Needed: 20,000 a year of a panel that closes one end of an indoor book cart, stops the rows of books and keeps the end square. Datum: midway between the two legs, at their lower ends.

- Legs: 25 mm square, 280 mm apart. The panel's book face lies 3 mm behind their book-side faces; nothing may pass their outer faces.
- The handle's underside is at 1,001 mm. Leave 90 mm of hand room, with no cut edge toward the fingers.
- Shelf tabs lie flat on the book face. Decks start at 41, 389 and 737 mm at the front and fall 7° to the rear; their tabs reach down to 6, 354 and 702 mm. Backstop tabs start 90 mm behind the middle.
- Stop books to 130 mm above the top deck's front.
- Fixture pins, 5.5 mm: 100 mm either side of the middle, at 25, 373 and 721 mm.
- Air must pass, but no hole may be 8 to 25 mm wide.
- Loads: 190 N from each shelf; up to 220 N sideways at the handle, where a full cart tips.

Loads are small for a plate this wide: 220 N sideways over 280 × 0.8 mm is about 1 MPa of shear. Mild steel sheet of 0.8 mm is enough, pierced and notched in a press and then folded on a brake.

All folds point away from the books. The 10 mm side flanges lie against the legs and give a surface to join. The top fold is 17 mm wide with a 7 mm return, so fingers meet a bend; it stays 5 mm inside the legs' outer faces. The top edge, at 893 mm, leaves 108 mm for the hand and stops books to 156 mm above the top deck's front. Flanges end 3 mm short of the corners, so that the folds do not collide.

The 75 vents are 6 mm across, on a 40 × 50 mm grid that misses every tab, by 1 mm at the closest. Six 6 mm holes take the pins. Their heights are not symmetrical, so the panel fits only one way up.

The model, in CadQuery:

```python
"""End panel. A perforated pan with its rail at +y. Origin: the middle of the face toward the books, 448 mm above the legs' lower ends; the folds rise to +z."""

import cadquery as cq

DEPTH = 330
TUBE = 25
OPENING = DEPTH - 2 * TUBE
PANEL_T = 0.8
BEND_R = 1.0  # inside every fold
NOTCH, NOTCH_R = 3, 0.8  # flanges stop short of the corners
PANEL_W, PANEL_H = OPENING, 890  # the welding fixture springs the legs onto its flanges
PANEL_Z = 152  # lower edge; this and SHELF_Z are heights above the floor, which is 149 mm below the legs' lower ends
PANEL_FOLD = 10  # sides and bottom, outward
RAIL_W, RAIL_RETURN = 17, 7  # the top edge is folded twice
VENT_D, VENT_COLUMNS, VENT_ROWS = 6, 5, 15  # too small for a finger
COLUMN_PITCH, ROW_PITCH = 40, 50  # the vents miss the decks, backstops and tabs
SHELVES, SHELF_PITCH = 3, 348
SHELF_Z = 190
PIN_D, PIN_Y, PIN_DROP = 6, 100, 16
PANEL_MID = PANEL_Z + PANEL_H / 2
SHELF_ZS = [SHELF_Z + i * SHELF_PITCH for i in range(SHELVES)]
PANEL_PINS = [(y, z - PIN_DROP - PANEL_MID) for y in (-PIN_Y, PIN_Y) for z in SHELF_ZS]

side, end = PANEL_W / 2, PANEL_H / 2

# face and side flanges
flanges = (
    cq.Workplane("XZ")
    .polyline([
        (-side, PANEL_FOLD), (-side, 0), (side, 0), (side, PANEL_FOLD),
        (side - PANEL_T, PANEL_FOLD), (side - PANEL_T, PANEL_T),
        (-side + PANEL_T, PANEL_T), (-side + PANEL_T, PANEL_FOLD),
    ])
    .close()
    .extrude(end - NOTCH, both=True)
    .edges("|Y").edges("<<Z[-2]").fillet(BEND_R)
    .edges("|Y").edges("<Z").fillet(BEND_R + PANEL_T)
)

# bottom fold, open for the spot welder, and top rail
rail = (
    cq.Workplane("YZ")
    .polyline([
        (-end, PANEL_FOLD), (-end, 0), (end, 0), (end, RAIL_W),
        (end - RAIL_RETURN, RAIL_W), (end - RAIL_RETURN, RAIL_W - PANEL_T),
        (end - PANEL_T, RAIL_W - PANEL_T), (end - PANEL_T, PANEL_T),
        (-end + PANEL_T, PANEL_T), (-end + PANEL_T, PANEL_FOLD),
    ])
    .close()
    .extrude(side - NOTCH, both=True)
    .edges("|X").edges(">>Y[-2] or <<Z[-2]").fillet(BEND_R)
    .edges("|X").edges(">Y or <Z").fillet(BEND_R + PANEL_T)
)

vents = (
    cq.Workplane("XY")
    .rarray(COLUMN_PITCH, ROW_PITCH, VENT_COLUMNS, VENT_ROWS)
    .circle(VENT_D / 2)
    .extrude(PANEL_T)
)
pins = cq.Workplane("XY").pushPoints(PANEL_PINS).circle(PIN_D / 2).extrude(PANEL_T)

panel = (
    flanges.union(rail)
    .edges("|Z").edges("<Z").fillet(NOTCH_R)
    .cut(vents)
    .cut(pins)
)

result = panel
```
